Our wrapper feels its way round a load with a wheel on a long arm. This piece connects that arm to the steering bracket, passing in front of the right front wheel.

Coordinates are from the kingpin's axis with the wheels straight: x back, y right, z up from the floor. The bracket's side is a 6 mm upright plate with its outer face at y = 31, reaching from x = -173 to 64 and up to z = 197. The bracket's crown, a 10 mm plate, lies on its top edge from x = -173 to 28, and stands 6 mm out past the outer face. The arm is a 40 mm square tube, centred at z = 177. Its centreline passes x = -58, y = 330 and runs forward and outward, 55° from straight ahead; it begins 50 mm behind that point. Aim at that point from x = -146 on the plate.

The front wheel is 200 mm across, with its axle at x = 0, z = 100 and its tyre from y = 90 to 140. The feeler can be pushed with 200 N in any level direction, 704 mm from your joint at the plate. Make 300 a year.

At the plate, 200 N over 704 mm is 141 N m, and a knock can come from any side, so a closed section suits better than a flat bar. A 40 x 40 x 3 mm square tube, with its rounded corners, has a modulus of 4,760 mm³, which puts the stress at about 30 MPa. It also matches the arm's height, so the two meet flush at top and bottom.

The tube is S235, sawn to 286 mm along its centreline. The straight line between the two points leaves the plate 16.4° off square, and meets the arm's side 38.6° off square. Those are the two saw angles, and with them both ends lie flat for welding without any notching. At the arm, the top and bottom walls face its rounded corners, and the weld fills the grooves there. The tube's upper face comes level with the plate's top edge, right under the crown's overhang. The crown's own weld to the plate is therefore left out across the tube, and the tube's top is welded to the crown's edge.

On this line its lower rear edge passes the front tyre with at least 9 mm to spare. It is powder coated with the steering bracket.

The part in build123d (millimetres):

```python
"""Arm brace. From the steering bracket to the feeler arm, ahead of the right wheel.

The origin is the middle of the tube's end on the plate; x runs out along the tube, y forward, z up.
"""

import math
from build123d import *

def sin(angle):
    return math.sin(math.radians(angle))


def cos(angle):
    return math.cos(math.radians(angle))


def tan(angle):
    return math.tan(math.radians(angle))


CHEEK_T = 6
CHEEK_Y = 25
ARM_W, ARM_WALL, ARM_R = 40, 3, 5
ARM_Z, ARM_ROOT, ARM_ELBOW, ARM_ANGLE = 177, -146, (-58, 330), 55
ACROSS = {"x": Plane.YZ, "y": Plane.XZ, "z": Plane.XY}  # the sketch plane square to each axis
X, Y, Z = Vector(1, 0, 0), Vector(0, 1, 0), Vector(0, 0, 1)
ALONG = {"x": X, "y": Y, "z": Z}


def outline(*corners):
    """A face through corners (u, v) or (u, v, radius)."""
    ends = []
    for before, corner, after in zip(corners[-1:] + corners, corners, corners[1:] + corners[:1]):
        at = Vector(corner[:2])
        a, b = ((Vector(p[:2]) - at).normalized() for p in (before, after))
        if len(corner) > 2 and corner[2]:
            half, radius = a.get_angle(b) / 2, corner[2]
            ends.append((at + a * (radius / tan(half)), at + (a + b).normalized() * (radius / sin(half) - radius), at + b * (radius / tan(half))))
        else:
            ends.append((at,))
    arcs = [Edge.make_three_point_arc(*e) for e in ends if len(e) == 3]
    lines = [Edge.make_line(a[-1], b[0]) for a, b in zip(ends, ends[1:] + ends[:1]) if (a[-1] - b[0]).length > 1e-6]
    face = Face(Wire(arcs + lines))
    return face if face.normal_at().Z > 0 else -face


def rectangle(us, vs, radius=0):
    return outline((us[0], vs[0], radius), (us[1], vs[0], radius), (us[1], vs[1], radius), (us[0], vs[1], radius))


def about(middle, width):
    return middle - width / 2, middle + width / 2


def prism(axis, face, span, mode=Mode.ADD):
    """Extrudes a face along an axis, over a span. Its (u, v) are the other two coordinates in the order x, y, z."""
    extrude((ACROSS[axis].location * face).translate(ALONG[axis] * span[0]), span[1] - span[0], dir=ALONG[axis], mode=mode)


def box_section(wide, high, wall, radius):
    return Face(rectangle(about(0, wide), about(0, high), radius).outer_wire(),
                [rectangle(about(0, wide - 2 * wall), about(0, high - 2 * wall), radius - wall).outer_wire()])


CHEEK_OUT = CHEEK_Y + CHEEK_T
BRACE_START = Vector(ARM_ROOT, CHEEK_OUT, ARM_Z)
BRACE_WAY = (Vector(*ARM_ELBOW, ARM_Z) - BRACE_START).normalized()
BRACE_SKEW = BRACE_WAY.get_angle(Y)
BRACE_MITRE = BRACE_SKEW - ARM_ANGLE  # at the arm's side
BRACE_L = (Vector(*ARM_ELBOW, ARM_Z) - BRACE_START).length - ARM_W / 2 / cos(BRACE_MITRE)

with BuildPart() as part:
    prism("x", box_section(ARM_W, ARM_W, ARM_WALL, ARM_R), (-ARM_W, BRACE_L + ARM_W))
    split(bisect_by=Plane((0, 0, 0), z_dir=(cos(BRACE_SKEW), sin(BRACE_SKEW), 0)))
    split(bisect_by=Plane((BRACE_L, 0, 0), z_dir=(cos(BRACE_MITRE), sin(BRACE_MITRE), 0)), keep=Keep.BOTTOM)

result = part.part
```
